We need the fan wheel that draws air through a chiller's condenser and blows it out past its own motor.

- Duty: 0.3 m³/s against about 110 Pa at 2,400 rpm; motor torque 0.44 N·m, 0.8 at peak. Seen from the coil, the shaft turns counter-clockwise.
- Air: dusty, up to 51 °C (a 40 °C room plus 11 K from the coil).
- Datum: the motor shaft's shoulder; distances run forward, toward the coil.
- Bush: a brass bush fills 0 to 18 mm on the shaft. It is a hexagon 14 mm across flats from 3 to 15 mm, with round ends of 13 mm. The wheel must neither turn nor slide on it.
- A 15 mm washer and an M5 nut clamp the bush from the front. They must not squeeze the wheel itself, and a socket must reach the nut.
- Shroud: a 288 mm opening in a sheet at 24 to 25 mm. Tip gap 3 to 6 mm.
- Free depth: from the guard's wires at −8 mm to the coil's fins at 70 mm.
- Quantity: 3,000 a year.

At 3,000 a year a mould pays, and glass-filled polypropylene stays stiff in 51 °C air. It is moulded over the brass bush.

The wheel is 280 mm across, about 4 mm clear of the shroud. Blade speed rises from 11 m/s at the 84 mm hub to π × 0.28 × 40 = 35 m/s at the tip, so the five blades flatten from about 40° to under 20°. Seen along the axis, each takes about 62° of its 72° at the hub and less at the tip. They never overlap, so the mould opens straight, without slides.

The boss is 17 mm long on an 18 mm bush. Brass stands 0.5 mm proud at both ends, and the nut cannot squeeze plastic, which would creep and loosen it. Plastic closes over both ends of the hexagon, so the wheel cannot slide off.

The hub is a cup open to the front, with room for a socket. Five ribs tie the boss to the cup's thin wall in place of a thick, slow-cooling core.

CAD program (build123d, mm):

```python
"""Fan. z = 0 is the rear end of the plastic boss, 0.5 in front of the shaft's shoulder; z runs toward the coil."""

from math import cos, radians, sin, tan
from build123d import *

Z = Vector(0, 0, 1)
CUT, BOTH = Mode.SUBTRACT, (1, -1)
BREAK = 0.3
PLASTIC = 3
DRAFT = 1
ROOT_R = 0.8
RIB_T = 1.6
FAN_D = 280
BLADES = 5
BLADE_CORNER = 14
HUB_D = 84
BLADE, BLADE_Z, BLADE_T, HUB_L = ((34, 21, -21, 3), (FAN_D / 2, 78, -52, 6)), (44, 4), 2.8, 48  # root and tip: radius, leading and trailing edge, camber
FAN_SEAT = 18
FAN_BOSS_D = 21
FAN_BUSH_FLATS = 14
FAN_BUSH_D = 13
FAN_BUSH_END = 3
FAN_BUSH_PROUD = 0.5


def polar(r, angle, z=0):
    return Vector(r * cos(radians(angle)), r * sin(radians(angle)), z)


def outline(plane, points):
    """A sketch through corners (u, v) or (u, v, radius)."""
    with BuildSketch(plane) as sketch:
        Polygon(*[p[:2] for p in points], align=None)
        for u, v, r in (p for p in points if len(p) == 3):
            fillet(sketch.vertices().sort_by_distance((u, v, 0))[0], r)
    return sketch.sketch


def turn(profile, place=Pos(), mode=Mode.ADD):
    """Revolves corners (r, z) about the place's z."""
    revolve(outline(Plane(place * Plane.XZ.location), profile), Axis(place), mode=mode)


def closed(profile, r=0):
    """A turned profile, shut at the radius r."""
    return [(r, profile[0][1]), *profile, (r, profile[-1][1])]


def roots(part):
    """The sharp inside corners of a moulding, where a rib, boss or wall stands on another face."""
    sides = {}
    for face in part.faces():
        for edge in face.edges():
            sides.setdefault(edge, []).append((face, edge))
    found = []
    for (a, edge), (b, _) in (pair for pair in sides.values() if len(pair) == 2):
        if a.normal_at(edge @ 0.5).cross(b.normal_at(edge @ 0.5)).dot(edge % 0.5) < -0.6:
            found.append(edge)
    return ShapeList(found)


def hexagon(flats, lo, hi, mode=Mode.ADD):
    with BuildSketch(Plane.XY.offset(lo)) as sketch:
        RegularPolygon(flats / 2, 6, major_radius=False)
    extrude(sketch.sketch, hi - lo, mode=mode)


def blade_layer(lo, hi):
    """What lies from lo to hi above the rear face of a cambered blade, steep at the root and flat at the tip. It leads on the coil's side."""
    with BuildPart() as part:
        for r, lead, trail, camber in BLADE:
            with BuildSketch(Plane.YZ.offset(r)):
                with BuildLine():
                    faces = [ThreePointArc((lead, BLADE_Z[0] + t), ((lead + trail) / 2, sum(BLADE_Z) / 2 + camber + t), (trail, BLADE_Z[1] + t)) for t in (lo, hi)]
                    Line(faces[0] @ 0, faces[1] @ 0)
                    Line(faces[0] @ 1, faces[1] @ 1)
                make_face()
        loft(ruled=True)
    return part.part


def fan_blade():
    layer, ((root, root_lead, root_trail, _), (tip, tip_lead, tip_trail, _)) = blade_layer(0, BLADE_T), BLADE
    with BuildPart() as part:
        add(layer)
        with BuildSketch() as plan:
            Polygon((root, root_lead - 0.1), (root, root_trail + 0.1), (tip, tip_trail + 0.1), (tip, tip_lead - 0.1), align=None)
            Circle(FAN_D / 2 - 0.1, mode=Mode.INTERSECT)
            fillet([v for v in plan.vertices() if v.X > root + 1 and abs(v.Y) > 1], BLADE_CORNER)
        extrude(amount=HUB_L, mode=Mode.INTERSECT)
    return part.part


def hub_flank():
    """Above a blade the hub is drafted the other way."""
    layer, r = blade_layer(BLADE_T / 2, HUB_L), HUB_D / 2
    with BuildPart() as part:
        add(layer)
        turn([(0, 0), (r + 0.9, 0), (r + 0.3, HUB_L), (0, HUB_L)], Rot(0, 0, 180), Mode.INTERSECT)
    return part.part


def bush_end(z, way):
    """An end of the fan's bush, from its face to the corners of the hexagon."""
    r, step = FAN_BUSH_D / 2, z - way * FAN_BUSH_END
    return [(r - BREAK, z), (r, z - way * BREAK), (r, step), (0.6 * FAN_BUSH_FLATS, step)]


def bush_form():
    with BuildPart() as part:
        from_hexagon(FAN_BUSH_FLATS, bush_end(FAN_SEAT, 1) + bush_end(0, -1)[::-1])
    return part.part


def hub_pocket():
    """The room between two of the hub's ribs."""
    r, half, lean = HUB_D / 2 - BLADE_T, 180 / BLADES, tan(radians(DRAFT))
    with BuildPart() as part:
        turn([(FAN_BOSS_D / 2, PLASTIC), (r - 0.4, PLASTIC), (r - 0.2, FAN_SEAT + 1), (FAN_BOSS_D / 2 - 0.3, FAN_SEAT + 1)], Rot(0, 0, 180))
        for s in BOTH:
            way = polar(1, s * (half - 90))
            split(bisect_by=Plane(way * (RIB_T / 2) + Z * FAN_SEAT, z_dir=way + Z * lean))
        fillet(part.edges().filter_by_position(Axis.Z, 0, FAN_SEAT - 1), 1)
    return part.part


def from_hexagon(flats, profile):
    turn(closed(profile))
    hexagon(flats, profile[-1][1], profile[0][1], Mode.INTERSECT)


blade, flank, pocket, bush, r = fan_blade(), hub_flank(), hub_pocket(), bush_form(), HUB_D / 2
with BuildPart() as part:
    turn([(0, 0), (r - 0.6, 0, 2), (r, HUB_L), (0, HUB_L)], Rot(0, 0, 180))
    with PolarLocations(0, BLADES):
        add(flank)
        add(blade)
        add(pocket, mode=CUT)
    fillet(roots(part).filter_by(lambda e: e.length > HUB_L), ROOT_R)
    turn(closed([(r - BLADE_T, FAN_SEAT - 2 * FAN_BUSH_PROUD, ROOT_R), (r - BLADE_T + 0.4, HUB_L)]), mode=CUT)
    with Locations(Z * -FAN_BUSH_PROUD):
        add(bush, mode=CUT)

result = part.part
```
